- Holds the charging and switching board in the rear wall of a display stand.
- Datum: the wall's outer face; z points outward, and x runs along the wall from the middle of the opening.
- Opening: 55.6 x 26.6 mm in a 2.4 mm wall, a half round at +x and 5.8 mm corners at -x.
- Board: 51.6 x 22.6 mm with the same kind of outline, 1.6 mm thick. Its upright USB-C socket at x = 19 stands 7.5 mm high, and its mouth must lie at z = 5.2.
- Two 2.2 x 6.5 mm tapping screws hold the board at (12, ±7.8).
- Four plugs under the board, between x = -12 and 3, need access from inside the stand.
- A button presses the board at x = -11 with 4 N or more.
- A cover outside, screwed to the wall, leaves 1.2 mm of height for an edge.
- The battery's holder stands 20 mm behind the datum.
- 100 a year.

The socket sets the height: 5.2 - 7.5 - 1.6 puts the board's underside at z = -3.9. The tray gets a ledge there, 1.1 mm wide, which runs round the board and carries the button's push at the end that has no screws.

The tray is 55 x 26 mm, with 0.3 mm of play in the opening and walls of 1.4 mm above the ledge. A rim 1.2 mm wide and 1.2 mm high rests on the wall. The cover traps it, so the tray needs no screws of its own.

Two 6 mm posts rise from the floor to the ledge's level, with 1.8 mm pilot holes. Each screw goes 4.9 mm into its post: about 3 mm of full thread, then its point.

The tray is 13 mm deep, which leaves 7 mm to the battery's holder. A window of 27 x 16 mm in the floor lets the plugs in. PETG, printed on its floor, suits a hundred a year.

The part in build123d (millimetres):

```python
"""Module tray."""

from build123d import *

CUT = Mode.SUBTRACT
FAR = 120
BOARD_T = 1.6
MODULE_H = 4
TRAY, TRAY_CORNER, TRAY_WALL, TRAY_RIM, TRAY_DEPTH = (55, 26), 5.5, 1.4, 1.2, 13
MOUND_H = 1.2
USB_H = 7.5
POWER_BOARD_Z = MODULE_H + MOUND_H - USB_H - BOARD_T  # puts the socket's mouth at z = 5.2, flush with the cover round it
POWER_SCREWS = [(12, 7.8), (12, -7.8)]


def both(half):
    return -half, half


def figure(corners=(), discs=(), at=(0, 0)):
    """An outline through corners (u, v) or (u, v, radius), joined with discs (u, v, radius)."""
    with BuildSketch() as sketch:
        if corners:
            Polygon(*[corner[:2] for corner in corners], align=None)
            for u, v, radius in (corner for corner in corners if len(corner) == 3):
                fillet(sketch.vertices().sort_by_distance((u, v, 0))[0], radius)
        for u, v, radius in discs:
            with Locations((u, v)):
                Circle(radius)
    return Pos(*at) * sketch.sketch


def panel(u, v, radius=0):
    """A rectangle between the bounds u and v."""
    return figure([(a, b, radius)[: 3 if radius else 2] for a, b in ((u[0], v[0]), (u[1], v[0]), (u[1], v[1]), (u[0], v[1]))])


def prism(sketch, axis, span, mode=Mode.ADD):
    """Extrudes a sketch over a span of the axis; its (u, v) are (y, z) along X, (x, z) along Y and (x, y) along Z."""
    start, end = sorted(span)
    plane, way = {"X": (Plane.YZ.offset(start), (1, 0, 0)), "Y": (Plane.XZ.offset(-start), (0, 1, 0)), "Z": (Plane.XY.offset(start), (0, 0, 1))}[axis]
    return extrude(plane * sketch, end - start, dir=way, mode=mode)


def rods(diameter, axis, places, span, mode=Mode.ADD):
    prism(figure(discs=[(u, v, diameter / 2) for u, v in places]), axis, span, mode)


def holes(diameter, axis, places, span=both(FAR)):
    rods(diameter, axis, places, span, CUT)


def tray_outline(inset=0.0):
    """Round at the socket's end, square at the button's."""
    end, half, corner = TRAY[0] / 2 - inset, TRAY[1] / 2 - inset, TRAY_CORNER - inset
    return figure([(end - half, -half), (end - half, half), (-end, half, corner), (-end, -half, corner)], [(end - half, 0, half)])


with BuildPart() as tray:
    prism(tray_outline(), "Z", (-TRAY_DEPTH, 0))
    prism(tray_outline(-TRAY_RIM), "Z", (0, TRAY_RIM))
    prism(tray_outline(TRAY_WALL), "Z", (POWER_BOARD_Z, FAR), CUT)
    prism(tray_outline(TRAY_WALL + 1.1), "Z", (TRAY_WALL - TRAY_DEPTH, FAR), CUT)
    rods(6, "Z", POWER_SCREWS, (-TRAY_DEPTH, POWER_BOARD_Z))
    prism(panel((-20, 7), both(8), 3), "Z", both(FAR), CUT)  # way of the plugs
    holes(1.8, "Z", POWER_SCREWS)

result = tray.part
```
